Four of these uprights carry an overhead rail gantry for a hoist.

- The upright stands between a foot plate and a head plate whose facing sides are 3115 mm apart; both are welded on.
- Worst loads: 4 kN down when the load snags; 950 N sideways at the top when the hoist meets its end stop. It should bend less than 10 mm there.
- Any one of the four may carry the supply units on its back. Heights above the foot plate: isolator 1330 mm and air regulator 1580 mm, each on two M6 screws 72 mm apart across the column; hose clips on single M6 screws at 1880, 2280 and 2680 mm; an M4 earth screw at 1200 mm.
- Indoors; 800 a year.

Sideways stiffness decides the section, since 4 kN is far below the buckling load of any tube stiff enough. A square tube of 120 x 120 x 6 mm has I = 5.6 x 10⁶ mm⁴ both ways, which suits a push from either direction. As a cantilever it bends 950 x 3115³ / 3EI = 8.1 mm, and the stress at its foot is 32 MPa.

S235 tube is sawn to 3115 mm, so the only shaping is the cut and the threads. The 6 mm wall gives an M6 screw one diameter of thread, so the supply units need no welded bosses or rivet nuts.

All eight threads are in one face. Every column gets them, so there is one part number and the fitter can bring the supply up at any corner. Paint follows after welding, with all eight threads plugged and a 12 mm spot round the M4 one masked, because the earth terminal must sit on bare steel.

CAD program (CadQuery, mm):

```python
"""Column."""

import cadquery as cq

SIDES = (-1, 1)
COLUMN, COLUMN_WALL, COLUMN_R = 120, 6, 12
BASE_T = 20
CAP_PLATE_T = 15
HEADER_Z = 3150
COLUMN_L = HEADER_Z - CAP_PLATE_T - BASE_T
SUPPLY_EARS = 36
EARTH_Z = 1220
ISOLATOR_Z = 1350
REGULATOR_Z = 1600
CLIPS_Z = (1900, 2300, 2700)
M6_HOLES = [
    *[(s * SUPPLY_EARS, z - BASE_T) for z in (ISOLATOR_Z, REGULATOR_Z) for s in SIDES],
    *[(0, z - BASE_T) for z in CLIPS_Z],
]
M4_HOLES = [(0, EARTH_Z - BASE_T)]

column = (
    cq.Workplane("XY")
    .rect(COLUMN, COLUMN)
    .extrude(COLUMN_L)
    .edges("|Z")
    .fillet(COLUMN_R)
    .faces("<Z or >Z")
    .shell(-COLUMN_WALL)
)

# Tapped holes through the +Y wall
back = cq.Workplane("XZ", origin=(0, COLUMN / 2, 0))
for d, places in ((6, M6_HOLES), (4, M4_HOLES)):
    column = column.cut(back.pushPoints(places).circle(d / 2).extrude(COLUMN_WALL))

result = column
```
